On the front wall of a small robot goes a sloping shield that also gives a flat radio antenna a place to look out, through a 42 x 30 mm plastic window that lies flush in it. From the centreline and the ground, the wall has M5 threads at ±112 mm, 290.5 mm up, and two push buttons with 25.5 mm bezels, 295.5 mm up, one 12 mm to the robot's left and one 63 mm to its right, which must stay free for a finger. The fenders' ends lean out by 29 degrees and leave 261 mm between them, the tyres reach 60 mm ahead of the wall and should remain the foremost point, and a prop behind the shield's lower end will take knocks.

This shield has to start below the buttons yet be screwed on at their height. I solve that with two ears: they lie on the wall either side of the buttons, and the shield leans out from their feet at the fenders' 29 degrees. The ears begin 77 mm from the centreline, and the right-hand button's bezel ends at 75.75 mm, so it just clears.

It is 2.28 mm 5052, laser-cut, with one shallow bend at each ear, then powder-coated. The plate is 260 mm wide, which leaves 0.5 mm to each fender. It runs 93 mm down the slope and narrows to 88 mm at the tip. That brings it 47 mm ahead of the wall, behind the tyres' front.

The window's opening is 42.5 x 30.5 mm, 0.25 mm larger all round for the glue. Three 6 mm slots on each side shorten toward the tip along with the outline.

The model, in CadQuery:

```python
"""Front plate. The origin is on the ground at the robot's middle; X runs to the robot's left, Z up, and the front wall's face is at y = -250."""

from math import cos, radians, sin, tan
import cadquery as cq

TUB_T, TUB_R = 2.28, 2.5
CLEAR = {3: 3.4, 4: 4.5, 5: 5.5, 6: 6.6, 8: 9}  # clearance holes
SIDES = (1, -1)
TUB_Y = 250
LEAN = 29  # of the fenders' ends and this shield, from upright
SHIELD_Z, SHIELD_X, SHIELD_SIDE, SHIELD_L, SHIELD_TIP_X = 282.5, 130, 53.5, 93, 44
EAR_H, EAR_TOP_X, EAR_FOOT_X, EAR_SCREW = 18.5, 96.5, 77, (112, 290.5)
SLOT_W, SLOT_X = 6, 34.5
SLOTS = ((27.5, 112), (42.5, 89.5), (58, 77))  # down the slope, and outer end
WINDOW, WINDOW_DOWN = (42, 30), 40.5


def setback(angle, radius):
    """From the sharp corner of a bend to where its radius begins."""
    return radius * tan(radians(abs(angle)) / 2)


def both_ways(half):
    """The corners of an outline that is symmetric about its second axis, from its right half."""
    return [*half, *[(-x, y) for x, y in reversed(half)]]


SHIELD = cq.Plane(
    origin=(0, -TUB_Y - TUB_T, SHIELD_Z),
    xDir=(-1, 0, 0),
    normal=(0, cos(radians(LEAN)), -sin(radians(LEAN))),
)


def make_rear_plate():
    """The shield before its window is cut; the robot's rear wall gets the same plate, turned half round."""
    back = setback(LEAN, TUB_R)
    foot_z = SHIELD_Z + back
    plate = (
        cq.Workplane(SHIELD)
        .polyline(both_ways([(SHIELD_X, -back), (SHIELD_X, -SHIELD_SIDE), (SHIELD_TIP_X, -SHIELD_L)]))
        .close()
        .extrude(TUB_T)
    )

    # The upright ear with its screw hole, and the bend below it
    ear = (
        cq.Workplane("XZ", origin=(0, -TUB_Y, 0))
        .polyline([
            (EAR_FOOT_X, foot_z),
            (SHIELD_X, foot_z),
            (SHIELD_X, SHIELD_Z + EAR_H),
            (EAR_TOP_X, SHIELD_Z + EAR_H),
        ])
        .close()
        .moveTo(*EAR_SCREW)
        .circle(CLEAR[5] / 2)
        .extrude(TUB_T)
        .edges("|Y")
        .edges(">Z")
        .fillet(3)
    )
    bend = (
        cq.Workplane("XY", origin=(0, -TUB_Y - TUB_T - TUB_R, foot_z))
        .moveTo((EAR_FOOT_X + SHIELD_X) / 2, TUB_R + TUB_T / 2)
        .rect(SHIELD_X - EAR_FOOT_X, TUB_T)
        .revolve(LEAN, (0, 0, 0), (-1, 0, 0))
    )
    ear = ear.union(bend)
    plate = plate.union(ear).union(ear.mirror("YZ"))

    for down, end in SLOTS:
        slots = (
            cq.Workplane(SHIELD)
            .pushPoints([(s * (SLOT_X + end) / 2, -down) for s in SIDES])
            .slot2D(end - SLOT_X, SLOT_W)
            .extrude(TUB_T)
        )
        plate = plate.cut(slots)
    return plate


window = (
    cq.Sketch()
    .push([(0, -WINDOW_DOWN)])
    .rect(WINDOW[0] + 0.5, WINDOW[1] + 0.5)
    .reset()
    .vertices()
    .fillet(0.75)
)

result = make_rear_plate().cut(cq.Workplane(SHIELD).placeSketch(window).extrude(TUB_T))
```
